- A small servo swings a distance sensor from side to side; this piece holds the sensor upright on the servo's horn.
- Datum: the swing axis and the horn's flat top.
- Horn: two small screws come up through its arms, 8 mm to each side of the axis and 4.2 mm behind it. The arms are 1.4 mm thick.
- Sensor: case 29.5 mm wide and 13 mm high with a flat back, looking forward. Two 3.2 mm holes lie 37 mm apart on its centreline, in ears of 3.75 mm radius.
- Its plug hangs 7.1 mm below the case. Three wires, 1 mm thick and 2 mm apart, go from there to the rear, close above the horn.
- Deck: a fixed plate behind the servo. Its front edge lies 16.5 mm behind the axis and its top 8.8 mm above the horn's, so the sensor's ears swing out over it.
- Moving load: about 4 g, swung at up to 500°/s through 180°.
- Indoor use; 1,500 a year.

The load is tiny, so the shape follows the plug and the wires. A stem 21 mm wide and 9 mm high lifts the sensor's case until its plug clears the horn by 1.9 mm. A notch in the foot, 7 mm wide and 3.5 mm high, lets the three wires through to the rear.

The outline is a flat T, so it is routed from 3 mm PVC sheet, with 1.5 mm radii in the inside corners for the cutter. The upper part backs nearly the whole sensor, and its ears carry 3.2 mm holes, 37 mm apart. Towards the ends of the swing it passes over the deck's edge, about 1.5 mm above it at the closest.

Two pilot holes, 1.1 mm across and 5 mm deep, are drilled into the foot's edge in a jig, in the middle of the thickness. Screws of 1.4 × 5 mm hold 3.6 mm deep and keep 0.8 mm of plastic on each side. They are the weak spot: a 10 N knock at the sensor's height pulls each with about 10 × 15.5 / 1.5 / 2 = 52 N, which is to be tested.

The model, in FreeCAD:

```python
"""Sensor bracket. Lies flat; it stands on its edge at y = 0, the horn's top. The sensor goes on the face at z = 3, and the swing axis is at x = 0, z = 5.7."""

import FreeCAD as App
import Part
from FreeCAD import Vector

SIDES = (-1, 1)
M3_CLEAR = 3.2


def both(points):
    return [(side * x, y) for x, y in points for side in SIDES]


def symmetric(half):
    return half + [(-x, y) for x, y in reversed(half)]


DECK_T = 3
HORN_SCREWS = both([(8, 4.2)])
BRACKET_T, STEM_W, STEM_H, NOTCH_W, NOTCH_H, INSIDE_R = DECK_T, 21, 9, 7, 3.5, 1.5
BRACKET_PILOT, BRACKET_PILOT_DEPTH = 1.1, 5
SENSOR_W = 29.5
SENSOR_H = 13
EAR_PITCH = 37
EAR_R = 3.75
SENSOR_Z = STEM_H + SENSOR_H / 2
EARS = both([(EAR_PITCH / 2, SENSOR_Z)])


def bracket_outline():
    points = symmetric([(NOTCH_W / 2, NOTCH_H), (NOTCH_W / 2, 0), (STEM_W / 2, 0), (STEM_W / 2, STEM_H), (SENSOR_W / 2, STEM_H + 1), (EAR_PITCH / 2, SENSOR_Z - EAR_R),
                        (EAR_PITCH / 2, SENSOR_Z + EAR_R), (SENSOR_W / 2, SENSOR_Z + EAR_R), (SENSOR_W / 2, STEM_H + SENSOR_H)])
    edges = []
    for (x1, y1), (x2, y2) in zip(points, points[1:] + points[:1]):
        start, end = Vector(x1, y1, 0), Vector(x2, y2, 0)
        if x1 == x2 and abs(x1) == EAR_PITCH / 2:
            side = 1 if x1 > 0 else -1
            edges.append(Part.Arc(start, Vector(x1 + side * EAR_R, SENSOR_Z, 0), end).toShape())
        else:
            edges.append(Part.LineSegment(start, end).toShape())
    return Part.Face(Part.Wire(edges))


bracket = bracket_outline().extrude(Vector(0, 0, BRACKET_T))
inside = both([(NOTCH_W / 2, NOTCH_H), (STEM_W / 2, STEM_H), (SENSOR_W / 2, SENSOR_Z + EAR_R)])
corners = [Vector(x, y, BRACKET_T / 2) for x, y in inside]
bracket = bracket.makeFillet(INSIDE_R, [e for e in bracket.Edges if any(e.CenterOfMass.distanceToPoint(p) < 0.01 for p in corners)])

holes = [Part.makeCylinder(M3_CLEAR / 2, BRACKET_T + 2, Vector(x, y, -1)) for x, y in EARS]
holes += [Part.makeCylinder(BRACKET_PILOT / 2, BRACKET_PILOT_DEPTH, Vector(x, 0, BRACKET_T / 2), Vector(0, 1, 0)) for x, _ in HORN_SCREWS]
bracket = bracket.cut(holes)

result = bracket
Part.show(result)
```
